Needed: the body of a disposable gas-drying cartridge, which holds packed beads between two end caps. Datum: the lower cap's outer face, heights upward.

- Lower cap: 29.65 mm across, from 0 to 1.5 mm. Its gas holes reach out to 24 mm across.
- Upper cap: 29.65 mm across, from 79.2 to 84.2 mm, with a 1.78 mm O-ring on a 27 mm root and a 22 mm neck above.
- Both caps must stay put for good, against felt pads squeezed behind them and a 19 N spring.
- Bead bed: 72 mm high, at least 48 cm³.
- Surrounding vessel: 33 mm bore; the head's boss ends at 86 mm. Gas flows through both gaps, needing about 90 mm².
- Line pressure acts inside and out, with 0.1 bar between them in normal use.
- The cartridge is thrown away, so it must be cheap.

With pressure balanced, the wall only has to hold beads and caps. Drawn aluminium tube, 31 mm across with a 0.6 mm wall, gives a 29.8 mm bore and 50 cm³ of bed. It leaves 1 mm all round in the vessel, or 100 mm² for gas.

The tube itself does the fastening, so there are no screws or glue. At each end the edge is rolled in to 27 mm, which covers the cap's rim by 1.3 mm a side. A bead 0.5 mm deep, rolled just inside the cap, holds it from the other side. Spring force then goes from cap to cap through the tube, and the sieve beads aren't crushed.

Alloy 3003-H14 is soft enough to roll this way. The tube is sawn to length, deburred and rolled at each end once that end's cap is in. The upper rolled edge ends 1.2 mm below the boss, which keeps that gas gap open. The plain bore squeezes the cap's O-ring by 21%.

The part in build123d (millimetres):

```python
"""Cartridge tube. As rolled over both caps. Origin: the inside of the lower rolled edge."""

from math import sqrt
from build123d import *

EDGE = 0.4  # inside radius of the rolled corners
BOSS_L = 25
PLENUM_L = 22
CEILING = PLENUM_L - BOSS_L
SHELL_L = 126
FLOOR = 8
SOCKET_L = 9
SOCKET_Z = CEILING + SOCKET_L
CAP_D, CAP_L, PLUG_L = 29.65, 37.8, 5
TUBE_D, TUBE_WALL = 31, 0.6
TUBE_ID = TUBE_D - 2 * TUBE_WALL
BEAD_R, BEAD_DEPTH = 1.5, 0.5  # each cap is gripped between a bead and the rolled edge
BEAD_CENTRE = TUBE_ID / 2 + BEAD_R - BEAD_DEPTH
BEAD_AT = sqrt(BEAD_R**2 - (BEAD_CENTRE - CAP_D / 2) ** 2)  # from the cap's inner face
RIM_ID = 27  # inside the rolled edges
DISC_T = 1.5  # lower cap
SPRING_L = 7
GLAND_Z = SHELL_L + SOCKET_Z
CAP_Z = GLAND_Z - CAP_L
DISC_Z = FLOOR + SPRING_L
TUBE_L = CAP_Z + PLUG_L - DISC_Z


def half(*corners):
    """The half section of a turned piece, from (diameter, height) corners."""
    return [(d / 2, z) for d, z in corners]


def at(sketch, *corners):
    """A half section's vertices at those (diameter, height) corners."""
    return [sketch.vertices().sort_by_distance((r, z, 0))[0] for r, z in half(*corners)]


top = TUBE_L + TUBE_WALL
with BuildPart() as tube:
    with BuildSketch(Plane.XZ) as section:
        Polygon(*half((RIM_ID, 0), (RIM_ID, -TUBE_WALL), (TUBE_D, -TUBE_WALL), (TUBE_D, top), (RIM_ID, top),
                      (RIM_ID, TUBE_L), (TUBE_ID, TUBE_L), (TUBE_ID, 0)), align=None)
        fillet(at(section, (TUBE_D, -TUBE_WALL), (TUBE_D, top)), EDGE + TUBE_WALL)
        fillet(at(section, (TUBE_ID, 0), (TUBE_ID, TUBE_L)), EDGE)
        with Locations((BEAD_CENTRE, DISC_T + BEAD_AT), (BEAD_CENTRE, TUBE_L - PLUG_L - BEAD_AT)):
            Circle(BEAD_R)
            Circle(BEAD_R - TUBE_WALL, mode=Mode.SUBTRACT)
        Rectangle(TUBE_D, 2 * top, mode=Mode.INTERSECT)
    revolve()

result = tube.part
```
